When the operator hangs up the lifter's hand control, its lower end needs something to stand on. The control is a plastic box, 76 mm wide, 168 mm high and 68 mm deep, weighing about half a kilogram. Midway across its front, a guard round the lowest button stands 8 mm proud; it is 30 mm wide and reaches from 6 to 32 mm above the underside.

The datum is the mounting face, midway between two M5 screws that are 26 mm apart on a level line. The screws' heads stand 3.7 mm proud of whatever they clamp, and the control hangs in front of them. Its underside should come 41 mm below the screws. It drops in from above and must not slide off forward. Rubber-lined side clips, not part of this job, keep it from sliding off sideways.

People will lean on it: allow 100 N down at the front edge. It may reach 90 mm from the mounting face. Indoors, with gloves and dust. Only 60 a year are needed.

One strip of 3 mm S355, 50 mm wide, makes back, shelf and front lip with two folds. Laser and brake need no tool for 60 pieces, and powder coating finishes it.

The shelf's upper face lies 41 mm below the screws. It is 80 mm deep outside, so there are 74 mm between back and lip. The screw heads take 3.7 mm of that, and the 68 mm case has about 2 mm to spare. The guard round the control's lowest button stands 8 mm proud and catches on the lip, though, so the lip still needs a notch there. As drawn, the control stops 18 mm too high. Before the part is made, the lip must get a notch in its middle, 34 mm wide and 20 mm deep from its top edge, which leaves 2 mm beside and below the guard.

The front lip rises 27 mm from the shelf's underside, enough to stop the control from sliding forward, while it can still be lifted out with a glove.

Leaning sets the thickness. 100 N at about 77 mm gives 7.7 N m, and a 50 x 3 mm section has 75 mm³, so the stress is about 103 MPa, under a third of yield. The bends have a 6 mm inside radius, twice the thickness, which S355 takes without cracking. The free corners are rounded.

The part in build123d (millimetres):

```python
"""Holder ledge."""

from build123d import *

PLATE = 3
CLEAR = {3: 3.4, 4: 4.5, 5: 5.5, 6: 6.6}
BRACKET_BEND = 2 * PLATE  # inside radius for S355
LID_R = 3
PENDANT_SIZE = (76, 168, 68)
HOLDER_HOLES = 26
HOLDER_H = 26
HOLDER_DEPTH = PENDANT_SIZE[2] + 15  # depth of the side clips; the ledge is screwed on in front of their 3 mm back
LEDGE_W = 50
LEDGE_DROP = 44
LEDGE_DEPTH = HOLDER_DEPTH - PLATE
LEDGE_LIP = 27
UP = (Align.CENTER, Align.CENTER, Align.MIN)
CUT = Mode.SUBTRACT


def peg(d, start, end, mode=Mode.ADD):
    """A cylinder from point to point."""
    way = Vector(end) - Vector(start)
    with Locations(Plane(start, z_dir=way)):
        Cylinder(d / 2, way.length, align=UP, mode=mode)


def rod(d, low, high, mode=Mode.ADD):
    """A cylinder along z."""
    peg(d, (0, 0, low), (0, 0, high), mode)


def folded(corners, thick, radius=None):
    """The section of a folded sheet, with an inside radius of one thickness unless given; the corners run along its outside, turning left."""
    radius = radius or thick
    ways = [(Vector(b) - Vector(a)).normalized() for a, b in zip(corners, corners[1:])]
    lefts = [Vector(-way.Y, way.X) * thick for way in ways]
    inside = [Vector(c) + step for c, step in zip(corners, [lefts[0], *(a + b for a, b in zip(lefts, lefts[1:])), lefts[-1]])]
    with BuildSketch() as section:
        with BuildLine():
            FilletPolyline(*corners, radius=radius + thick)
            FilletPolyline(*inside, radius=radius)
            Line(corners[0], inside[0])
            Line(corners[-1], inside[-1])
        make_face()
    return section.sketch


with BuildPart() as ledge:
    extrude(Plane.YZ * folded([(LEDGE_LIP - LEDGE_DROP, LEDGE_DEPTH), (-LEDGE_DROP, LEDGE_DEPTH), (-LEDGE_DROP, 0), (HOLDER_H / 2, 0)], PLATE, BRACKET_BEND), amount=LEDGE_W / 2, both=True)
    fillet(ledge.edges().group_by(SortBy.LENGTH)[0], LID_R)
    with GridLocations(HOLDER_HOLES, 0, 2, 1):
        rod(CLEAR[5], 0, PLATE, CUT)

result = ledge.part
```
